- Holds three counting gears and a sensor board behind a motor. Datum: the housing's rear face, z = 0, and the shaft axis.
- Housing: 13 mm bore for centring; M2 threads at 13.3 mm radius, at −24°, 98° and 196°.
- Shaft gear: 10.35 across, its hub from z 0.5, its teeth from z 1.9.
- Counting gears on 1.5 mm knurled pins, pressed in: 12.15 across at (−4.86, −9.14), 11.7 at (6.03, −10.86), 13.05 at (10.27, 3.34). Undersides at z 2.3, teeth to z 4.1.
- Board: underside at z 10.5; screws 1.7 mm at (4.2, 11.3), (−16, 3.4), (0, −16.4).
- Cover: 39 mm square inside, with its corners filled to 4.7 mm round ±(15.5, 15.5) and 3.8 mm round (∓16.2, ±16.2).
- Gears run at about 3,000 r/min, almost without load; up to 85 °C, at which the motor is stopped.
- 5,000 a year.

Gear centres, board and shaft must agree to about 0.1 mm, so one moulding places the gears and the board round the shaft. PBT-GF30 keeps its size in warmth and damp and grips the pins.

A 12.88 mm pilot, 1.5 mm deep, centres it on the shaft. The floor is 1.5 mm thick, and a rim 0.9 mm thick and 4.5 high stiffens it. The rim is a circle of 16.6 mm radius that bulges round the gears, with 0.4 mm of air to their teeth.

Each pin stands in a 3.6 mm boss that ends 0.15 mm below its gear, so the gear runs on a small face and not on the floor. The hole is 1.488 mm, a light press. The middle is open to 10.8 mm, clear of the shaft gear.

Three posts carry the board. They are 3.6 mm thick at the foot, about as much as fits: the one at (0, −16.4) passes a gear by 0.5 mm.

CAD program (CadQuery, mm):

```python
"""Encoder carrier. Here z starts at the motor's front face: the housing's rear face, the brief's z = 0, is at z = 83."""

import cadquery as cq
from math import cos, radians, sin, tan

SHELL_DRAFT = 0.6
LEAD_IN = 0.3  # chamfer on the pilot's end
CLEAR = {2: 2.3, 2.5: 2.8, 3: 3.4, 6: 6.6}
HOUSING_REAR = 83
HOUSING_BORE = 13
COUNT_MODULE = 0.45
COUNT_TEETH = {1: 21, 2: 25, 3: 24, 4: 27}
COUNT_TRAIN = {2: (1, -118), 3: (2, -9), 4: (1, 18)}  # the gear that drives each, and the direction from it
COUNT_Z = 85.3
PIVOT_D = 1.5
PIVOT_PRESS = 0.012
END_PLAY = 0.15
CARRIER_R, CARRIER_FLOOR, CARRIER_RIM, CARRIER_WALL, GEAR_ROOM = 16.6, 1.5, 4.5, 0.9, 0.4
CARRIER_PILOT, CARRIER_PLAY, CARRIER_BORE, PIVOT_BOSS = 1.5, 0.12, 10.8, 3.6
CARRIER_SCREW_R, CARRIER_SCREW_ANGLES = 13.3, (-24, 98, 196)
POSTS, POST_D, POST_HOLE, POST_HOLE_DEPTH = [(4.2, 11.3), (-16, 3.4), (0, -16.4)], 3.6, 1.45, 5.6
BOARD_Z = 93.5


def polar(r, angle, about=(0, 0)):
    return about[0] + r * cos(radians(angle)), about[1] + r * sin(radians(angle))


def lean(height, angle):
    return height * tan(radians(angle))


def tip_diameter(module, teeth, shift=0):
    return module * (teeth + 2 + 2 * shift)


CARRIER_SCREWS = [polar(CARRIER_SCREW_R, a) for a in CARRIER_SCREW_ANGLES]
PIVOTS = {1: (0, 0)}
for gear, (driver, way) in COUNT_TRAIN.items():
    PIVOTS[gear] = polar(COUNT_MODULE * (COUNT_TEETH[driver] + COUNT_TEETH[gear]) / 2, way, PIVOTS[driver])


def level(z):
    return cq.Workplane("XY", origin=(0, 0, z))


def carrier_outline(inset=0):
    outline = cq.Sketch().circle(CARRIER_R - inset)
    for gear in COUNT_TRAIN:
        r = tip_diameter(COUNT_MODULE, COUNT_TEETH[gear]) / 2 + GEAR_ROOM + CARRIER_WALL - inset
        outline = outline.push([PIVOTS[gear]]).circle(r).reset()
    return outline.clean()


floor, satellites = HOUSING_REAR + CARRIER_FLOOR, [PIVOTS[gear] for gear in COUNT_TRAIN]
depth = CARRIER_RIM - CARRIER_FLOOR
pocket = (
    level(floor)
    .placeSketch(
        carrier_outline(CARRIER_WALL + lean(depth, SHELL_DRAFT)),
        carrier_outline(CARRIER_WALL).moved(cq.Location(cq.Vector(0, 0, depth))),
    )
    .loft()
)

pilot, foot = (HOUSING_BORE - CARRIER_PLAY) / 2, HOUSING_REAR - CARRIER_PILOT
spigot = level(foot).circle(pilot).extrude(CARRIER_PILOT).faces("<Z").chamfer(LEAD_IN)
bosses = level(floor).pushPoints(satellites).circle(PIVOT_BOSS / 2).extrude(COUNT_Z - END_PLAY - floor)
posts = level(HOUSING_REAR).pushPoints(POSTS).circle(POST_D / 2).extrude(BOARD_Z - HOUSING_REAR, taper=SHELL_DRAFT)

part = (
    level(HOUSING_REAR)
    .placeSketch(carrier_outline())
    .extrude(CARRIER_RIM, taper=SHELL_DRAFT)
    .cut(pocket)
    .union(spigot)
    .union(bosses)
    .union(posts)
)

result = (
    part.copyWorkplane(level(BOARD_Z))
    .pushPoints(POSTS)
    .circle(POST_HOLE / 2)
    .cutBlind(-POST_HOLE_DEPTH, taper=SHELL_DRAFT)
    .pushPoints([(0, 0)])
    .hole(CARRIER_BORE)
    .pushPoints(satellites)
    .hole(PIVOT_D - PIVOT_PRESS)
    .pushPoints(CARRIER_SCREWS)
    .hole(CLEAR[2])
)
```
